Four fixed vertical posts guide the lifting platform of a transport robot, and if its limit switch fails, the platform must be stopped at the top of each post. The post is 30 mm in diameter, with an M8 thread 18 mm deep in its end; a bronze guide flange of 40 mm outside and 31 mm inside diameter comes up against the stop, inside a sleeve of 42 mm bore that rises past it, and with the platform down another plate hangs 13 mm above the post's end. The drive can push with 20 kN, of which one post may have to take half; 1,200 stops are made a year.

A thick washer screwed to the post's end gives a stop that is fitted after the platform, and comes off again to release it. It is turned from C45 bar, drilled, countersunk and parted off.

At 38 mm diameter it passes the 42 mm sleeve with 2 mm all round. It overlaps the bronze flange by a ring from 31 to 38 mm, about 380 mm², so 10 kN presses with only 26 MPa and does not mark the bronze.

The thickness of 6 mm comes from the countersunk M8 head, which is 5 mm deep, and leaves 1 mm of land below it. The head lies flush, so 7 mm stay free under the plate above. The screw itself carries 10,000 / 36.6 = 273 MPa in its thread, which a standard 8.8 screw takes. A 0.5 mm chamfer breaks the upper edge.

The part in build123d (millimetres):

```python
"""End washer. Upper stop on each post, whose end lies on z = 0."""

from build123d import *

CLEAR = {3: 3.4, 4: 4.5, 5: 5.5, 6: 6.6, 8: 9, 10: 11}
UP, DOWN = (Align.CENTER, Align.CENTER, Align.MIN), (Align.CENTER, Align.CENTER, Align.MAX)


def level(z, down=False):
    """A face at height z that looks up, or down; x stays x."""
    return Plane((0, 0, z), x_dir=(1, 0, 0), z_dir=(0, 0, -1 if down else 1))


def holes(plane, points, d, depth):
    with Locations(*[plane.location * Pos(*p) for p in points]):
        Cylinder(d / 2, depth, align=DOWN, mode=Mode.SUBTRACT)


def countersinks(plane, points, d, depth):
    """For ISO 10642 heads."""
    holes(plane, points, CLEAR[d], depth)
    with Locations(*[plane.location * Pos(*p) for p in points]):
        Cone(d / 2, 1.12 * d, 0.62 * d, align=DOWN, mode=Mode.SUBTRACT)


WASHER_T = 6

with BuildPart() as p:
    Cylinder(19, WASHER_T, align=UP)
    chamfer(p.edges().filter_by(GeomType.CIRCLE).sort_by(Axis.Z)[-1], 0.5)
    countersinks(level(WASHER_T), [(0, 0)], 8, WASHER_T)

result = p.part
```
